The head of an air lance has two nozzle blocks, each on top of its own upright. This part ties the blocks together, so that both jets keep pointing the same way while a robot swings the head about.

- The blocks' facing sides are 90 mm apart.
- Each has a blind round seat, 12 mm across and 8 mm deep. The two seats lie on one line.
- The joints are made with retaining compound, which needs about 0.05 mm of play on the diameter.
- Each block weighs about 0.3 kg and sees up to 2.5 g in an emergency stop.
- The head works in hot mist and now and then touches a casting.
- No air passes through.
- One to a lance, 300 a year.

The distance between the blocks should come from metal, not from how far someone pushes a rod into the glue. So the stay has shoulders: 14 mm across for 90 mm, and 11.95 mm at both ends. The blocks are pushed up to the shoulders, and the spacing is right.

The ends are 7.5 mm long in seats of 8 mm. They never touch bottom, and spare compound has somewhere to go. A small chamfer leads them in.

The forces are slight, 0.3 kg × 2.5 g = 7 N from a block, so a solid bar of 6061-T6 is far stronger than it needs to be. I keep the 14 mm for knocks against castings. Aluminium also adds little to the robot's payload. The stay is turned at both ends from round bar.

The part in CadQuery (millimetres):

```python
"""Top stay."""

import cadquery as cq

RISERS = (248, 388)
BOND = 0.05  # play for the retaining compound that holds and seals risers and top stay
BLOCK_FROM = -14
BLOCK_TO = 36
STAY_D = 14
STAY_SEAT = 8
TOP_STAY_LENGTH = RISERS[1] - RISERS[0] + BLOCK_FROM - BLOCK_TO + 2 * STAY_SEAT

seats = (
    cq.Workplane("XY", origin=(0, 0, 0.5))
    .circle((STAY_D - 2 - BOND) / 2)
    .extrude(TOP_STAY_LENGTH - 1)
    .faces("<Z or >Z")
    .edges()
    .chamfer(0.5)  # a lead-in at both ends
)
body = (
    cq.Workplane("XY", origin=(0, 0, STAY_SEAT))
    .circle(STAY_D / 2)
    .extrude(TOP_STAY_LENGTH - 2 * STAY_SEAT)
)

result = body.union(seats)
```
